Design the support that holds a robot's plastic outer shell to its base plate. Take the plate's top as height zero and the shell's seating plane, upright and facing outward, as the other datum.

- Shell: two flat seats of 28 mm diameter on that plane, centred 22 and 115 mm up, each held by an M4 screw from outside.
- Base plate: two M5 threads 18 mm apart, 31 mm inward of the plane. Their screws are driven from above.
- Cover: a flat plastic sheet whose underside is 154 mm up, with an M4 screw 12 mm inward. It steadies the top of the bracket.

At worst the robot drives into an obstacle with 134 N, and one bracket takes it all, shared by both seats. Use is indoors on mopped floors. We need 800 a year.

Three faces at right angles are wanted: a foot, an upright and a lip. One strip of 2 mm DC01 steel, laser cut and folded twice, gives all three, and zinc plating suits mopped floors.

The strip is 34 mm wide, which backs the whole 28 mm seat. With the foot and the cover holding its ends, 67 N at each seat bends the upright by about 2.3 N m at the upper hole. There 28.6 × 2 mm of steel is left, so the stress is about 120 MPa. Without the cover to steady it, the upright would bend.

M4 nuts are pressed into 5.4 mm holes, as 2 mm sheet holds too little thread. The lip ends 22 mm inward, so the foot screws at 31 mm can be reached straight from above. The foot runs on to 40 mm to surround its 5.5 mm holes.

The model, in OpenSCAD:

```openscad
// Shell bracket.

$fn = 96;
eps = 0.01;

sheet_t = 2;
bend_r = 2;
clear_5 = 5.5;       // M5 clearance hole
clinch_4_hole = 5.4; // hole for an M4 self-clinching nut
plate_t = 6;
plate_z = 90;
bay_z = plate_z + plate_t;
liner_z = 250;
liner_screw_r = 200;
bracket_r = 212;
bracket_w = 34;
bracket_foot = 40;
bracket_lip = 22;
bracket_h = liner_z - bay_z;
bracket_feet = [[-9, 31], [9, 31]];
plug_heights = [118, 211];

// The space inside the bends, grown by r from the centres of the bends.
module bend_outline(r) {
    outer_r = bend_r + sheet_t;
    offset(r = r)
        translate([outer_r, outer_r])
            square([bracket_foot, bracket_h - 2 * outer_r]);
}

// The section of the folded sheet, with the foot below and the lip above.
module folded() {
    intersection() {
        difference() {
            bend_outline(bend_r + sheet_t);
            bend_outline(bend_r);
        }
        union() {
            square([bracket_foot, bracket_h / 2]);
            square([bracket_lip, bracket_h]);
        }
    }
}

// A hole through the sheet, from either of its faces.
module hole(d) {
    cylinder(d = d, h = 2 * (sheet_t + eps), center = true);
}

module shell_bracket() {
    difference() {
        rotate([90, 0, 90])
            linear_extrude(bracket_w, center = true)
                folded();

        for (p = bracket_feet)
            translate(p)
                hole(clear_5);

        translate([0, bracket_r - liner_screw_r, bracket_h])
            hole(clinch_4_hole);

        for (z = plug_heights)
            translate([0, 0, z - bay_z])
                rotate([90, 0, 0])
                    hole(clinch_4_hole);
    }
}

shell_bracket();
```
